You are designing the axle of a belt idler that also sets the belt's tension. It stands on a flat face inside a robot link; that face is the datum.

On the axle sit a 1.2 mm spacer next to the link, then three 15 x 24 x 5 bearings side by side, ending at 16.2. Their inner rings are 17.9 across. A vented M3 screw comes through the link and reaches 6.7 beyond the face. A cover closes the room at 22, and the fitter works from that side before it goes on.

The belt bends 34° round the idler. Length tolerance and stretch take up 1.4 mm of belt, which the axle must recover. A run pulls up to 210 N, so the idler sees about 120 N. The setting must not slip. Process vacuum; 300 a year.

Moving the idler into the belt lengthens its path by 2 sin 17° = 0.58 of the movement. To recover 1.4 mm I need 2.4 mm of throw. I take 3.5, which gives 2.0 mm, by putting the M3 thread that far off the axle's centre. A 4 mm hexagon socket in the other end, offset the opposite way, turns it.

The same screw locks the setting. The axle is 15.6 mm long under its collar, 0.6 short of the link, so that the screw squeezes collar, inner rings and spacer against the face. A gap of 0.3 would be too small: each bearing may be 0.12 narrow, three of them 0.36, and the axle would then meet the link first, 0.06 too soon, and leave the rings loose. With 0.6, at least 0.24 is left, and the screw still reaches 6.1 into the axle. The belt tries to turn it with 120 x 3.5 = 420 N mm. A clamp force of 1.5 kN holds about 1.5 x 0.15 x 8 = 1.8 N m.

The collar is 17.5 mm across and 0.8 thick, so it touches the inner ring only. I turn the piece from 304 bar, then drill, tap and broach it.

The part in OpenSCAD (millimetres):

```openscad
// First eccentric. z = 0 on the collar's face under the bearings; z runs toward the link, whose face lies at 16.2.

$fn = 96;

RING_EDGE = 0.2;
PITCH = 0.5;  // of an M3 thread
SOCKET_KEY = 4;  // a hexagon socket, and its broach's pilot
SOCKET_H = 4;
SOCKET_PILOT_D = 4.1;
SOCKET_PILOT_H = 5;
IDLER_BORE = 15;
IDLER_WIDTH = 5;
FIRST_IDLERS = 3;
ECCENTRIC = 3.5;  // its throw lengthens the belts' ways by 2 or more; length tolerance and stretch take 1.4
IDLER_LAND_D = 17.5;
IDLER_SPACER_T = 1.2;
COLLAR_T = 0.8;
AXLE_GAP = 0.6;  // an eccentric ends this much short of its link: three bearings may be 0.36 narrow
SCREW_D = 3;
THREAD_DEPTH = 7.5;

length = FIRST_IDLERS * IDLER_WIDTH + IDLER_SPACER_T - AXLE_GAP;
eps = 0.01;

// A hole down from z = 0.
module drilled(d, depth) {
    translate([0, 0, -depth])
        cylinder(d = d, h = depth + eps);
}

// Blind threads, with the tap drill three pitches deeper.
module tapped(d, thread_depth) {
    drilled(d, thread_depth);
    drilled(d - PITCH, thread_depth + 3 * PITCH);
}

module key_socket() {
    drilled(SOCKET_PILOT_D, SOCKET_PILOT_H);
    translate([0, 0, -SOCKET_H])
        cylinder(d = SOCKET_KEY / cos(30), h = SOCKET_H + eps, $fn = 6);
}

module axle() {
    rotate_extrude()
        polygon([
            [0, -COLLAR_T],
            [IDLER_LAND_D / 2 - RING_EDGE, -COLLAR_T],
            [IDLER_LAND_D / 2, -COLLAR_T + RING_EDGE],
            [IDLER_LAND_D / 2, 0],
            [IDLER_BORE / 2, 0],
            [IDLER_BORE / 2, length - RING_EDGE],
            [IDLER_BORE / 2 - RING_EDGE, length],
            [0, length]
        ]);
}

difference() {
    axle();
    translate([-ECCENTRIC, 0, length])
        tapped(SCREW_D, THREAD_DEPTH);
    translate([ECCENTRIC, 0, -COLLAR_T])
        rotate([180, 0, 0])
            key_socket();
}
```
